Each lower corner of our cart has an open pocket for a safety scanner. Design the pocket's floor, 120 a year.

Datum: the sharp corner of the body in plan, x and y along its two faces. A 4 mm rim, which rises 36 mm above the top of your piece, and the skirts close the outside, with inner faces at x = 4 and y = 4, and across the corner on the line x + y = 55.7. The pocket's back wall stands on your piece. It is 4 mm sheet whose front face runs through (4, 178), (58, 178), (178, 58) and (178, 4). All are mild steel.

The scanner has a 62 mm square base, centred at (50, 50) and turned 45°. Two M4 screws enter it from below at (65.6, 34.4) and (34.4, 65.6). It weighs 0.25 kg. The underside is 50 mm above a dirty floor.

A quarter of a kilogram needs little strength, but this is the lowest skin on the cart and gets knocked. I use 4 mm S235, as thick as the sheets welded to it, so that the welds heat both sides alike.

The shape is a flat laser-cut blank. Its outer edges follow the inner faces of rim and skirts, with 5 mm radii where the rim bends. At the back it reaches to 190 mm, which is 8 mm past the wall's far face. The wall therefore stands on the shelf and can be fillet-welded from behind, out of the scanner's sight.

Two 4.5 mm holes take the scanner's screws from below. The scanner can be changed without opening the body, and the top stays smooth. There are no folds: the wall and rim stiffen the edges once they are welded.

Rim and wall make the shelf a tray 36 mm deep. Without a drain, water and dirt would stand in it round the scanner. Two 10 mm holes, at (20, 150) and (150, 20), let them out on both sides. Their edges are 11 mm from the rim or skirt beside them and 23 mm from the wall, and well clear of the scanner.

The part in CadQuery (millimetres):

```python
"""Shelf."""

from math import radians, tan
import cadquery as cq

SKIN_T = 4
SKIN_R = 5
POCKET = 178
POCKET_LEG = 58
SHELF_CORNER = 50
SCANNER_IN = 50
SCANNER_SCREWS = 44
SHELF_DRAIN_D = 10
SHELF_DRAINS = [(20, 150), (150, 20)]  # one on each side of the scanner
CLEAR = {3: 3.4, 4: 4.5, 5: 5.5, 6: 6.6, 8: 9, 10: 11, 12: 13.5, 16: 17.5, 20: 22}  # ISO 273 medium

WELD_GAP = SKIN_T * tan(radians(22.5))  # at the rim's 45 degree bends, the inner corner lies this much further along the face than the outer one

SCANNER_PLACE = cq.Plane(origin=(SCANNER_IN, SCANNER_IN, 0), xDir=(1, -1, 0), normal=(0, 0, 1))
scanner_bolts = (
    cq.Workplane(SCANNER_PLACE)
    .pushPoints([(-SCANNER_SCREWS / 2, 0), (SCANNER_SCREWS / 2, 0)])
    .circle(CLEAR[4] / 2)
    .extrude(SKIN_T)
)
drains = cq.Workplane("XY").pushPoints(SHELF_DRAINS).circle(SHELF_DRAIN_D / 2).extrude(SKIN_T)

nose, back, leg = SHELF_CORNER + WELD_GAP, POCKET + 3 * SKIN_T, POCKET_LEG + 2 * SKIN_T
result = (
    cq.Workplane("XY")
    .polyline([(SKIN_T, nose), (nose, SKIN_T), (back, SKIN_T), (back, leg), (leg, back), (SKIN_T, back)])
    .close()
    .extrude(SKIN_T)
    .edges("|Z")
    .edges("<(1,1,0)")
    .fillet(SKIN_R)
    .cut(scanner_bolts)
    .cut(drains)
)
```
